A toy's remote is shaped like a steering wheel, with a coloured handhold on its left and right. The wheel is split into a front and a back shell of ABS, so each handhold is covered in two halves: 200,000 pieces a year.

Datum: the wheel's centre, in the plane where the shells meet.

- The rim's centre line has a radius of 50 mm. Its tube has a radius of 10 mm, reduced to 8.2 mm at the handhold, over 39.5 degrees each side of the horizontal.
- A web 4.4 mm high on each shell joins the rim to the hub, which begins at 41 mm.
- Each shell has 2.1 mm holes on the rim's centre line at ±12.5 degrees, square to the datum plane, through a 1.8 mm wall.
- Nothing may reach beyond 67 mm from the centre.
- Small hands must not slip. The piece must not come off or pinch.

All four places have the same seat, so one shape symmetrical about the horizontal serves them all, turned or flipped.

The grip is a half shell of ABS, about 2.35 mm thick, the same plastic as the remote, so that cement bonds both. Two 2 mm pegs drop into the shell's holes and locate it while the cement sets.

Its outside radius of 10.6 mm stands 0.6 mm above the rim, enough to feel where the handhold starts. Three creases, 1.35 mm deep at most, give the fingers a hold. They have rounded shoulders and get shallower toward the hub.

It stops 0.1 mm short of the joint plane. Without that gap the two halves could meet each other before each bedded on its own shell. The seat and pegs face one way, so the mould opens without slides.

The part in build123d (millimetres):

```python
"""Grip. Half of a grip, about the x axis; the same piece serves front and back on both sides."""

import math
from build123d import *

DRAFT, FINE_DRAFT = 1.0, 0.6  # degrees on moulded walls, and on bosses and boxes
RIM_R = 50
SEAT_R = 8.2
GRIP_R = 10.6
GRIP_SPAN = 39.5
GRIP_GROOVES = (-25, 0, 25)
GRIP_PEGS = (-12.5, 12.5)
GRIP_SEAM = 0.1  # each half of a grip stops short of the joint, so that it beds on its own shell
HUB_R = 41
BRIDGE_H = 4.4
BASE = (Align.CENTER, Align.CENTER, Align.MIN)
SIDES, CENTRE = (-1, 1), [(0, 0)]


def polar(radius, degrees):
    return radius * math.cos(math.radians(degrees)), radius * math.sin(math.radians(degrees))


def lean(height, degrees=DRAFT):
    return abs(height) * math.tan(math.radians(degrees))


def post(places, d, root, tip, draft=FINE_DRAFT, mode=Mode.ADD):
    """Round bosses or core pins along z, d across at the root and drafted toward the tip."""
    ends = (d / 2, d / 2 - lean(tip - root, draft))[:: 1 if tip > root else -1]
    with Locations(*[(x, y, min(root, tip)) for x, y in places]):
        if draft:
            Cone(*ends, abs(tip - root), align=BASE, mode=mode)
        else:
            Cylinder(d / 2, abs(tip - root), align=BASE, mode=mode)


def bore(places, d, mouth, floor, draft=0):
    post(places, d, mouth, floor, draft, Mode.SUBTRACT)


def prism(outline, height, degrees):
    """A level outline raised (or, if height is negative, sunk) with walls that lean in by degrees."""
    face = outline.face()
    solid = Solid.extrude(face, Vector(0, 0, height))
    walls = [f for f in solid.faces() if abs(f.normal_at().Z) < 0.5]
    return solid.draft(walls, Plane(face.center(), z_dir=(0, 0, height)), degrees) if degrees else solid


def wedge(apex, half_angle, z=0.0, way=0, reach=90):
    """A triangle that opens from its apex along way."""
    with BuildSketch(Plane.XY.offset(z)) as outline:
        Polygon(apex, *[(apex[0] + x, apex[1] + y) for x, y in (polar(reach, way + s * half_angle) for s in SIDES)], align=None)
    return outline.sketch


def half_tube(radius, side, angle):
    """Half of the rim's section, in the upright plane at an angle."""
    with BuildSketch(Plane.XZ.rotated((0, 0, angle))) as section:
        with Locations((RIM_R, 0)):
            Circle(radius)
        split(bisect_by=Plane.XZ, keep=Keep.BOTTOM if side > 0 else Keep.TOP)
    return section.sketch


def rim_sector(radius, side, start, end, mode=Mode.ADD):
    return revolve(half_tube(radius, side, start), Axis.Z, end - start, mode=mode)


def grip_zone(side, gap, draft):
    """The wedge that a grip takes up, about the x axis."""
    return prism(wedge((-gap / math.sin(math.radians(GRIP_SPAN)), 0), GRIP_SPAN), side * (GRIP_R + 1.5), -draft)


def bridge(side, inner, outer, height, span):
    """The web from hub to rim under a grip, or the room inside it."""
    with BuildSketch(Plane.XZ.rotated((0, 0, -span))) as section:
        with Locations(((inner + outer) / 2, side * height / 2)):
            Rectangle(outer - inner, height)
    return revolve(section.sketch, Axis.Z, 2 * span, mode=Mode.PRIVATE)


def grip_room():
    with BuildPart() as room:
        rim_sector(SEAT_R + 0.05, 1, -GRIP_SPAN - 3, GRIP_SPAN + 3)
        add(bridge(1, HUB_R - 3, RIM_R, BRIDGE_H + 0.1, GRIP_SPAN + 3))
    return room.part


def grip_crease():
    """A ring round the rim that cuts a crease with rounded shoulders, deepest on the outside and running out toward the hub."""
    floor, reach = GRIP_R - 0.8, 5
    with BuildPart() as ring:
        with BuildSketch():
            with BuildLine():
                ThreePointArc((floor + 0.12, -0.5), (floor, 0), (floor + 0.12, 0.5))
                for s in SIDES:
                    ThreePointArc((floor + 0.12, s * 0.5), (floor + 1, s * reach / 2), (floor + 1.55, s * reach))
                Polyline((floor + 1.55, -reach), (floor + 3, -reach), (floor + 3, reach), (floor + 1.55, reach))
            make_face()
        revolve(axis=Axis.Y)
    return Pos(RIM_R - 0.55, 0, 0) * Rot(0, 90, 0) * ring.part


crease = grip_crease()
with BuildPart() as grip:
    rim_sector(GRIP_R, 1, -GRIP_SPAN - 1, GRIP_SPAN + 1)
    add(grip_zone(1, -0.05, -FINE_DRAFT), mode=Mode.INTERSECT)
    add([Rot(0, 0, angle) * crease for angle in GRIP_GROOVES], mode=Mode.SUBTRACT)
    add(grip_room(), mode=Mode.SUBTRACT)
    bore(CENTRE, 2 * HUB_R, 0, GRIP_R)
    split(bisect_by=Plane.XY.offset(GRIP_SEAM), keep=Keep.TOP)
    post([polar(RIM_R, angle) for angle in GRIP_PEGS], 2, SEAT_R + 0.5, SEAT_R - 2.3, 0)

result = grip.part
```
